A coloured disc closes the outer face of a mower's plastic drive wheel and shows through the windows of a black cap. It must go on without tools and stay on through knocks from kerbs, outdoors in full sun. Datum: the end face of the wheel's rim, z = 0, outward positive; that face spans radius 88 to 91, and the tyre begins just outside it. The wheel's web lies from z = −19 to −16. It has five slots, 7.4 mm wide, from radius 49 to 52.1. The axle nut and shaft end stay within radius 9 and reach z = −3.5. The cap is welded on. It rests at z = −3 near the middle and at z = 2 out to radius 87.7, with five 3 mm pegs at radius 30 in line with the slots. 40,000 a year, two per mower.

Colour and sunlight decide for ASA, and the shape for moulding. The trim is a 2 mm dish. Its flange lands on the rim's end face, and a lip 4 mm high there shows as a thin coloured ring round the cap. A 22 mm hole clears the nut and shaft.

Five snap hooks reach 14 mm down to the back of the web. Each barb projects 0.8 mm, so it bends 0.7 mm on the way through its slot. With a root 1.9 mm thick, the strain stays below 1.5 x 1.9 x 0.7 / 14² = 1.0%, which ASA survives.

Above each barb the disc is open, with sides that widen by 3.5°. The mould's other half reaches the barb through this window, so no slides are needed. The gate sits on a flat 0.5 mm deep in the edge, which keeps its stub off the tyre.

The model, in CadQuery:

```python
"""Wheel trim. z points outward; the end face of the wheel's rim, the brief's z = 0, lies at z = 38 here."""

import math
import cadquery as cq

SHUT_OFF = 3.5  # the lean of faces on which a mould's halves close
TYRE_WIDE = 39
RIM_R = 91
SPOKES = 5
WEB_Z, TRIM_Z, HOOK_R, TRIM_PEG_R = 19, 33, 52, 30
TRIM_GATE_X = RIM_R - 0.5


def tan(degrees):
    return math.tan(math.radians(degrees))


def block(low, high):
    """A straight-sided loft between two oblongs, each given as (x0, x1, half width, z)."""
    (x0, x1, half, z0), (x2, x3, half_high, z1) = low, high
    return (
        cq.Workplane("XY", origin=(0, 0, z0))
        .moveTo((x0 + x1) / 2, 0)
        .rect(x1 - x0, 2 * half)
        .workplane(offset=z1 - z0)
        .moveTo((x2 + x3) / 2, 0)
        .rect(x3 - x2, 2 * half_high)
        .loft(ruled=True)
    )


def spun(shape, count):
    return [shape.rotate((0, 0, 0), (0, 0, 1), 360 * k / count) for k in range(count)]


RIM_END = TYRE_WIDE - 1


def hook_window():
    """The room above a hook's barb, which is open through the trim and widens toward it on every side."""
    grow = (TRIM_Z + 2 - WEB_Z) * tan(SHUT_OFF)
    return block((HOOK_R, HOOK_R + 2, 3.5, WEB_Z), (HOOK_R - grow, HOOK_R + 2 + grow, 3.5 + grow, TRIM_Z + 2))


top = TRIM_Z + 2
trim = (
    cq.Workplane("XZ")
    .polyline([(11, TRIM_Z), (RIM_R - 7, TRIM_Z), (RIM_R - 6.5, RIM_END), (RIM_R, RIM_END), (RIM_R - 0.2, RIM_END + 4), (RIM_R - 2.8, RIM_END + 4),
               (RIM_R - 3, RIM_END + 2), (RIM_R - 8.5, RIM_END + 2), (RIM_R - 9, top), (11, top)])
    .close()
    .revolve(360, (0, 0, 0), (0, 1, 0))
)

gate_lean = 4 * tan(3)
trim = trim.cut(block((TRIM_GATE_X, RIM_R + 1, 15, RIM_END),
                      (TRIM_GATE_X - gate_lean, RIM_R + 1 + gate_lean, 15 + gate_lean, RIM_END + 4)))

# snap hooks
lean = (TRIM_Z - WEB_Z) * tan(SHUT_OFF)
arm = block((HOOK_R - 1.5, HOOK_R, 3.3, WEB_Z), (HOOK_R - 1.9 - lean, HOOK_R, 3.5, TRIM_Z))
barb = block((HOOK_R - 1.4, HOOK_R - 0.4, 3.2, WEB_Z - 3.5), (HOOK_R - 1.5, HOOK_R + 0.8, 3.3, WEB_Z))
for hook in spun(arm.union(barb), SPOKES):
    trim = trim.union(hook)
for window in spun(hook_window(), SPOKES):
    trim = trim.cut(window)

peg_holes = (
    cq.Workplane("XY", origin=(0, 0, TRIM_Z))
    .polarArray(TRIM_PEG_R, 0, 360, SPOKES)
    .circle(3.1 / 2)
    .extrude(top - TRIM_Z)
)
trim = trim.cut(peg_holes)

result = trim
```
